We need a front cover for a small air gripper, to close the pocket where a cam drives three sliding jaws. Measure from the floor of its recess in the body.

The recess is 28.2 mm across and 1.5 mm deep, and the cover must not stand above it. The cam rises to 0.3 mm below the floor, so nothing may hang down. Three jaw necks, each 7.97 mm wide, pass through at 0°, 120° and 240°. When shut, their inner ends stand 7.5 mm from the centre; they move outward from there.

Three M2 countersunk screws with 4 mm heads sit on a 19 mm circle, at 60°, 180° and 300°. The pocket has to breathe past the cover as the cam moves. There is no working load. Expect workshop air and handling, and 3,000 covers a year.

With no load to carry, this is a flat plate: stainless 304 sheet, laser-cut, then countersunk in a jig. Stainless does not rust in workshop air.

Sheet of 1.5 mm fills the recess flush. It also suits the screws: the countersink is 1.0 mm deep and leaves 0.5 mm of straight hole below it. In 1 mm sheet the hole would end in a knife edge. The 4.7 mm countersink lets the 4 mm head sit just below the surface.

The disc is 27.8 mm across, 0.4 mm smaller than its recess, so a laser-cut edge drops in. Each notch is 8.5 mm wide and starts at 7.1 mm radius. That leaves about 0.27 mm beside a jaw and 0.4 mm at its inner end. With the countersunk screws centring the cover, the moving necks stay clear of the cut edge, and the pocket breathes through the same gaps. Corners are rounded by 0.3 mm.

CAD program (FreeCAD, mm):

```python
"""Cover."""

import FreeCAD as App
import Part
from FreeCAD import Vector

JAW_ANGLES = (0, 120, 240)
BOLT_ANGLES = (60, 180, 300)
COVER_SEAT_D, COVER_PLAY = 28.2, 0.4
COVER_T = 1.5
NOTCH_W, NOTCH_R, NOTCH_FILLET = 8.5, 7.1, 0.3  # room round the jaws for a laser-cut edge
SCREW_CIRCLE, SCREW_HOLE, SCREW_SINK_D = 19, 2.7, 4.7


def around(radius, angles, z=0):
    """Places round the axis, each with its x pointing outward."""
    return [
        App.Placement(Vector(0, 0, 0), App.Rotation(Vector(0, 0, 1), angle))
        * App.Placement(Vector(radius, 0, z), App.Rotation())
        for angle in angles
    ]


def cover_outline():
    """A disc with a notch for each jaw."""
    outline = Part.makeCylinder((COVER_SEAT_D - COVER_PLAY) / 2, COVER_T)
    notch = Part.makeBox(COVER_SEAT_D, NOTCH_W, COVER_T, Vector(0, -NOTCH_W / 2, 0))
    for place in around(NOTCH_R, JAW_ANGLES):
        outline = outline.cut(notch.transformed(place.toMatrix()))
    corners = [e for e in outline.Edges if abs(e.CenterOfMass.z - COVER_T / 2) < 1e-4]
    return outline.makeFillet(NOTCH_FILLET, corners)


cover = cover_outline()
hole = Part.makeCylinder(SCREW_HOLE / 2, COVER_T, Vector(0, 0, -COVER_T))
sink = Part.makeCone(SCREW_SINK_D / 2, 0, SCREW_SINK_D / 2, Vector(0, 0, 0), Vector(0, 0, -1))
for place in around(SCREW_CIRCLE / 2, BOLT_ANGLES, COVER_T):
    cover = cover.cut(hole.transformed(place.toMatrix()))
    cover = cover.cut(sink.transformed(place.toMatrix()))

result = cover
Part.show(result)
```
